Disinfectant has to get from a valve low in a fogger's base to a nozzle high up near the barrel's outlet. A rigid line does this outside the hot engine.

All points lie in one upright plane, 49 mm left of the barrel's axis. u runs forward, w up from the deck, in mm:
- Start: a cutting-ring union for 6 mm pipe at u = 212, w = 22. It hangs on a loop of hose, so it can move with the pipe.
- It passes a wall at u = 240 through a grommet at w = 22.
- End: a banjo eye for 6 mm pipe at u = 754, w = 152. Its socket opens backwards, so the pipe enters it running forwards.
- The barrel's axis is at w = 152. Its guard is 150 in diameter up to u = 361, rounds off until u = 397, and is 78 beyond.
- The nozzle moves 6 mm forward when hot.
- Flow up to 40 L/h from 0.3 bar, of which this line may use a tenth.
- 100 per year.

Since both ends lie in one plane and point the same way, two equal bends are enough. The line runs level to u = 352, climbs at 45 degrees to u = 482, then runs level to the banjo.

Starting the climb there keeps it outside the wide guard. Beside the narrow part it passes with 49 - 3 - 39 = 7 mm to spare. The first run is straight, so the pipe can slide through its grommet as the nozzle moves.

The tube is 6 x 0.5 mm in 304, which suits both fittings and resists disinfectants based on peroxide or quaternary ammonium. Chlorine bleach pits it and must not be used. Its 5 mm bore carries 40 L/h at 0.6 m/s. Over 594 mm friction takes about 0.008 bar, and the 130 mm rise another 0.013 bar. Together that is 0.021 bar, within the 0.03 bar allowed. A 1 mm wall would leave a 4 mm bore, where friction alone takes 0.024 bar and the line 0.037 bar, 0.007 bar too much. The cutting ring would squeeze in so thin a wall, so a bought support sleeve goes inside the tube's end there. It narrows the bore to about 4 mm for some 15 mm, which adds less than 0.002 bar. Both bends have a 20 mm centreline radius, over three diameters, so one bending tool makes them.

CAD program (FreeCAD, mm):

```python
"""Solution pipe. x is u and z is w; y = 0 is the pipe's own plane, 49 left of the barrel's axis."""

import math
import FreeCAD as App
import Part
from FreeCAD import Vector

BARREL_W = 152
NOZZLE_U = 768
PIPE_D, PIPE_T, PIPE_BEND, PIPE_W, PIPE_START, PIPE_KNEE, PIPE_SLOPE = 6, 0.5, 20, 22, 212, 352, 45  # the thin wall needs a support sleeve in the end at PIPE_START
PIPE_END = NOZZLE_U - 14
PIPE_RISE = BARREL_W - PIPE_W
PIPE_LINE = [Vector(PIPE_START, 0, PIPE_W), Vector(PIPE_KNEE, 0, PIPE_W), Vector(PIPE_KNEE + PIPE_RISE / math.tan(math.radians(PIPE_SLOPE)), 0, BARREL_W), Vector(PIPE_END, 0, BARREL_W)]

start, knee, top, end = PIPE_LINE
slope = math.radians(PIPE_SLOPE)
setback = PIPE_BEND * math.tan(slope / 2)  # from a corner to the ends of its bend
level = Vector(setback, 0, 0)
rising = Vector(setback * math.cos(slope), 0, setback * math.sin(slope))
to_middle = Vector(PIPE_BEND * math.sin(slope / 2), 0, -PIPE_BEND * math.cos(slope / 2))  # from a bend's centre

knee_centre = knee - level + Vector(0, 0, PIPE_BEND)
top_centre = top + level - Vector(0, 0, PIPE_BEND)

path = Part.Wire([
    Part.LineSegment(start, knee - level).toShape(),
    Part.Arc(knee - level, knee_centre + to_middle, knee + rising).toShape(),
    Part.LineSegment(knee + rising, top - rising).toShape(),
    Part.Arc(top - rising, top_centre - to_middle, top + level).toShape(),
    Part.LineSegment(top + level, end).toShape(),
])


def sweep(radius):
    profile = Part.Wire([Part.makeCircle(radius, start, Vector(1, 0, 0))])
    return path.makePipeShell([profile], True, False)


pipe = sweep(PIPE_D / 2).cut(sweep(PIPE_D / 2 - PIPE_T))

result = pipe
Part.show(result)
```
